To take the play out of a robot's forearm drive, its pinion is split into two halves that springs turn against each other. You're designing the half that is fixed to the reducer. Count distances from the reducer's output face, which is 46 mm across with a 16 mm centring bore and six M5 threads on a 32 mm circle.

The wheel has 110 teeth of module 1.5, lies 5 to 19 mm out, and has its axis 120 mm away. The loose half, 7 mm wide with a 16 mm bore, runs on your part and shares the wheel's width. Six springs, 5 mm thick, 7.4 mm long when fitted and then pressing with 64 N each, lie half in each part at a 28 mm radius; a 4 mm pin through both holds them wound during assembly. A cover is 23 mm out. Peak torque is 27 N m, in grease. 600 a year.

Axes 120 mm apart give 50 teeth. A 4 mm hub brings them out to the wheel, and the teeth are 8 mm wide, of which 7 mesh; the loose half has the rest. In one direction the springs add 6 x 64 N x 0.028 m = 10.8 N m to the peak torque, so these teeth carry up to 37.8 / 0.0375 = 1010 N, about 235 MPa in bending, and the gear is case-hardened 16MnCr5.

A short spigot centres it in the reducer. The six M5 heads are sunk 5.5 mm, because the loose half turns directly on that face.

Six pockets, each 2.55 mm deep, hold half of every spring. They reach out to about 32 mm radius and leave 3.4 mm of steel under the tooth roots. The pin's hole is reamed between two pockets.

A 16 mm boss carries the loose half, and a circlip in its groove keeps it on. The boss ends 21.9 mm out, 1.1 mm short of the cover. Boss and spigot are ground after hardening, since both halves have to run true to the wheel.

The model, in build123d:

```python
"""J4 pinion. z = 0 is the back of its teeth, 4 mm out from the reducer's output face, and +z points away from the reducer."""

import math
from dataclasses import dataclass, replace
from build123d import *

LEAD = 0.5  # lead-in chamfers
PLAY = 0.04  # off a spigot's diameter
PITCH = {3: 0.5, 4: 0.7, 5: 0.8, 6: 1, 8: 1.25, 10: 1.5, 12: 1.75, 16: 2}
TAP_DRILL = {3: 2.5, 4: 3.3, 5: 4.2, 6: 5, 8: 6.8, 10: 8.5, 12: 10.2, 16: 14}
CLEAR = {3: 3.4, 4: 4.5, 5: 5.5, 6: 6.6, 8: 9, 10: 11, 12: 13.5, 16: 18}
SINK = {3: 6.5, 4: 8, 5: 10, 6: 11, 8: 15, 10: 18, 12: 20}
DRILL_POINT = 140
WAYS = {"+X": Vector(1, 0, 0), "-X": Vector(-1, 0, 0), "+Y": Vector(0, 1, 0), "-Y": Vector(0, -1, 0), "+Z": Vector(0, 0, 1), "-Z": Vector(0, 0, -1)}


def spot(way, level, u=0, v=0):
    """The point at that level along an axis; u and v are the other two coordinates, in the order x, y, z."""
    return Vector(*{"X": (level, u, v), "Y": (u, level, v), "Z": (u, v, level)}[way[1]])


def on(way, level, points=((0, 0),)):
    """Places on a face, each with its z pointing out of the face."""
    return [Plane(spot(way, level, *p), x_dir=spot(way, 0, 1, 0), z_dir=WAYS[way]).location for p in points]


def polar(radius, angle, centre=(0, 0)):
    return centre[0] + radius * math.cos(math.radians(angle)), centre[1] + radius * math.sin(math.radians(angle))


def circle_of(pcd, count, start=0, centre=(0, 0)):
    return [polar(pcd / 2, start + 360 * k / count, centre) for k in range(count)]


def grid(us, vs):
    return [(u, v) for u in us for v in vs]


def outline(*corners):
    """A face through corners (u, v) or (u, v, radius)."""
    points, ends = [Vector(c[0], c[1]) for c in corners], []
    for k, c in enumerate(corners):
        here = points[k]
        a, b = (points[k - 1] - here).normalized(), (points[(k + 1) % len(points)] - here).normalized()
        radius, half = c[2] if len(c) > 2 else 0, math.acos(a.dot(b)) / 2
        ends.append((here + a * (radius / math.tan(half)), here + (a + b).normalized() * (radius / math.sin(half) - radius), here + b * (radius / math.tan(half))))
    return closed(ends)


def closed(arcs):
    """A face from arcs (start, middle, end) and the straight lines between them."""
    edges = []
    for (start, middle, end), after in zip(arcs, arcs[1:] + arcs[:1]):
        if (start - end).length > 1e-6:
            edges.append(Edge.make_three_point_arc(start, middle, end))
        if (after[0] - end).length > 1e-6:
            edges.append(Edge.make_line(end, after[0]))
    return Face(Wire(edges))


def oblong(u0, u1, v0, v1, radius=0):
    return outline((u0, v0, radius), (u1, v0, radius), (u1, v1, radius), (u0, v1, radius))


def disc(d, at=(0, 0)):
    return Face(Wire.make_circle(d / 2, Plane((*at, 0))))


def drawn(way, level, face):
    """The face, laid at that level and looking along the way, ready to be extruded."""
    face = Pos(spot(way, level)) * ({"X": Plane.YZ, "Y": Plane.XZ, "Z": Plane.XY}[way[1]] * face)
    return face if face.normal_at().dot(WAYS[way]) > 0 else -face


def gear_outline(module, teeth, backlash):
    """Involute teeth of 20 degrees, one of them on +x."""
    pitch_r = module * teeth / 2
    base, tip, root = pitch_r * math.cos(math.radians(20)), pitch_r + module, pitch_r - 1.25 * module
    involute = lambda r: math.tan(a := math.acos(min(base / r, 1))) - a
    half = lambda r: math.degrees((math.pi * module / 2 - backlash) / (2 * pitch_r) + involute(pitch_r) - involute(r))
    foot, arcs = root + 0.25 * module, []
    for k in range(teeth):
        at = lambda r, side, more=0: Vector(*polar(r, 360 * k / teeth + side * (half(r) + math.degrees(more / r))))
        arcs += [(at(root, -1, 0.2 * module),) * 3, (at(foot, -1), at(pitch_r, -1), at(tip, -1)), (at(tip, 1), at(pitch_r, 1), at(foot, 1)), (at(root, 1, 0.2 * module),) * 3]
    return closed(arcs)


@dataclass
class Holes:
    """Holes from places on a face. kind: drill, tap, ream, or flat for a counterbore or spot face; above: stock over the face."""
    places: list
    d: float
    depth: float
    kind: str = "drill"
    through: bool = False
    above: float = 0
    pitch: float = 0
    point: float = DRILL_POINT

    @property
    def drill(self):
        if self.kind == "tap":
            return TAP_DRILL[self.d] if self.pitch == PITCH[self.d] else self.d - self.pitch
        return self.d - (0.2 if self.d < 13 else 0.5) if self.kind == "ream" else self.d

    @property
    def drill_depth(self):
        return self.depth + (0.5 if self.through else {"tap": 2 * self.pitch, "ream": 1}.get(self.kind, 0))

    def tools(self):
        top, r, core = self.above + 0.5, self.d / 2, self.drill / 2
        profile = [(top, 0), (top, r), (-self.depth - 0.5 * self.through, r)]
        if self.through or self.kind == "flat":
            profile += [(profile[-1][0], 0)]
        else:
            profile += [(-self.depth, core), (-self.drill_depth, core)] * (core < r) + [(-self.drill_depth - core / math.tan(math.radians(self.point / 2)), 0)]
        tool = Solid.revolve(Face(Wire.make_polygon([(radius, 0, z) for z, radius in profile])), 360, Axis.Z)
        return [tool.moved(p) for p in self.places]


@dataclass
class Pocket:
    """All within an outline, between two levels. Faced: the outline has no walls, and a face mill runs over it."""
    way: str
    floor: float
    top: float
    shape: Face
    faced: bool = False

    def tools(self):
        return [Solid.extrude(drawn(self.way, self.floor, self.shape), WAYS[self.way] * abs(self.top - self.floor))]


def cleared(places, d, depth, **more):
    return Holes(places, CLEAR[d], depth, through=True, **more)


def sunk(places, d, depth, **more):
    return Holes(places, SINK[d], depth, "flat", **more)


def machined(cuts):
    """The tools of all cuts, to be subtracted."""
    return [tool for cut in cuts for tool in cut.tools()]


@dataclass
class Turned:
    """A round piece along z: steps (diameter, from, to) outside and inside; every outer corner has a lead-in."""
    outside: list
    inside: list = ()
    grooves: list = ()

    def contour(self, steps, sign):
        """Points (z, radius) along the steps; sign is 1 outside and -1 inside."""
        points = []
        for k, (d, z0, z1) in enumerate(steps):
            r = d / 2
            for z, into, j in ((z0, 1, k - 1), (z1, -1, k + 1)):
                rise = sign * (r - steps[j][0] / 2) if 0 <= j < len(steps) else r
                lead = LEAD if rise > 2 * LEAD else rise if 0 < rise < 1.2 * LEAD else 0  # a low shoulder stays square
                points += [(z, r - sign * lead), (z + into * lead, r)][::into]
        return list(dict.fromkeys((round(z, 6), round(r, 6)) for z, r in points))

    def section(self):
        ends = self.outside[0][1], self.outside[-1][2]
        bore = self.contour(self.inside, -1) if self.inside else [(z, 0) for z in ends]
        face = Face(Wire.make_polygon([(r, 0, z) for z, r in self.contour(self.outside, 1) + bore[::-1]]))
        for d, z0, z1 in self.grooves:
            face = face.cut(Face(Wire.make_polygon([(d / 2, 0, z0), (d, 0, z0), (d, 0, z1), (d / 2, 0, z1)])))
        return face


@dataclass
class Gear:
    module: float
    teeth: int
    z0: float
    z1: float

    @property
    def tip(self):
        return self.module * (self.teeth + 2)

    @property
    def width(self):
        return self.z1 - self.z0

    @property
    def backlash(self):
        return 0.05 * self.module

    def gaps(self):
        return drawn("+Z", self.z0, Face(disc(self.tip + 2).outer_wire(), [gear_outline(self.module, self.teeth, self.backlash).outer_wire()]))


@dataclass
class Wave:
    """Strain wave unit with a crossed roller bearing: the flange lies under z = 0, the output looks to +z."""
    name: str
    ratio: int
    body: float
    flange: float
    flange_t: float
    screws: list
    screw: int
    out_d: float
    out_z: float
    out_pcd: float
    out_count: int
    out_screw: int
    out_bore: float
    rear_d: float
    rear_z: float
    hub_d: float
    hub_z: float
    bore: float
    grams: float

    def out_screws(self):
        return circle_of(self.out_pcd, self.out_count, 180 / self.out_count)


J4_WAVE = Wave("strain wave reducer, gearhead 20, 30 to 1, 15 N m", 30, 62, 94, 8, grid((-19, 19), (-38, 38)), 5, 46, 29, 32, 6, 5, 16, 60, 30, 28, 26, 11, 1100)
J4_PINION = Gear(1.5, 50, 0, 8)
CIRCLIP_16 = (15.2, 1, 1.1, 2.2, 3.7)
J4_SINK = 5.5
SPRING_D = 5
SPRING_FREE = 9
SPRING_FITTED = 7.4
SPRING_POCKET = (8, SPRING_FREE + 0.2, SPRING_D / 2 + 0.05, 1.6)  # width, length, depth, corner
SERVICE_PIN = 4


@dataclass
class Scissor:
    """A pinion in two halves, on a reducer's output. Springs lie half in either and turn the loose half against the fixed one,
    so that each bears on its own flank of the wheel's teeth, and the mesh has no play. A service pin with a tapered nose, driven through
    a reamed hole in both, winds the springs and holds the teeth in line until the wheel is in mesh; then it is drawn."""
    gear: Gear
    loose: Gear
    wave: Wave
    hub: float
    boss: float
    circlip: tuple
    screws: list
    sink: float
    spring_r: float
    spring_angles: tuple
    pin_r: float
    pin_angle: float

    @property
    def take_up(self):
        """The angle by which each half stands off the middle of the gap."""
        return math.degrees(0.7 * self.gear.backlash / (self.gear.module * self.gear.teeth / 2))

    @property
    def circlip_z(self):
        return self.gear.z1 + self.loose.width + 0.1

    def blank(self):
        (groove, _, slot, *_), z = self.circlip, self.circlip_z
        steps = [(self.wave.out_bore - PLAY, -self.hub - 2.5, -self.hub), (self.wave.out_d, -self.hub, 0), (self.gear.tip, 0, self.gear.z1), (self.boss - PLAY / 2, self.gear.z1, z + slot + 1.7)]
        return Turned([step for step in steps if step[1] < step[2]], grooves=[(groove, z, z + slot)])

    def loose_blank(self):
        return Turned([(self.loose.tip, 0, self.loose.z1)], [(self.boss, 0, self.loose.z1)])

    def pockets(self, side, turn=0):
        """The spring's end bears on the one end of each pocket: side is -1 in the fixed half and 1 in the loose one."""
        width, length, _, corner = SPRING_POCKET
        ends = sorted((side * SPRING_FITTED / 2, side * (SPRING_FITTED / 2 - length)))
        return [Rot(0, 0, a + turn) * oblong(self.spring_r - width / 2, self.spring_r + width / 2, *ends, corner) for a in self.spring_angles]

    def pin_hole(self, way, level, half):
        return Holes(on(way, level, [polar(self.pin_r, self.pin_angle)]), SERVICE_PIN, half.width, "ream", True)

    def cuts(self):
        top, places = self.gear.z1, on("+Z", self.gear.z1, self.screws)
        return [*[Pocket("+Z", top - SPRING_POCKET[2], top, shape) for shape in self.pockets(-1)], cleared(places, self.wave.out_screw, top + self.hub), sunk(places, self.wave.out_screw, self.sink),
                self.pin_hole("+Z", top, self.gear)]

    def loose_cuts(self):
        return [Pocket("-Z", SPRING_POCKET[2], 0, shape) for shape in self.pockets(1, -2 * self.take_up)] + [self.pin_hole("-Z", 0, self.loose)]

    def loose_place(self):
        return Pos(0, 0, self.gear.z1) * Rot(0, 0, 2 * self.take_up)

    def springs(self):
        return [Rot(0, 0, a) * on("+Y", -SPRING_FITTED / 2, [(self.spring_r, self.gear.z1)])[0] for a in self.spring_angles]


J4_SCISSOR = Scissor(J4_PINION, replace(J4_PINION, z1=7), J4_WAVE, 4, 16, CIRCLIP_16, J4_WAVE.out_screws(), J4_SINK, 28, (0, 60, 120, 180, 240, 300), 28, 30)
scissor = J4_SCISSOR

with BuildPart() as half:
    revolve(scissor.blank().section(), axis=Axis.Z)
    extrude(scissor.gear.gaps(), amount=scissor.gear.width, mode=Mode.SUBTRACT)
    add(machined(scissor.cuts()), mode=Mode.SUBTRACT)

result = half.part
```
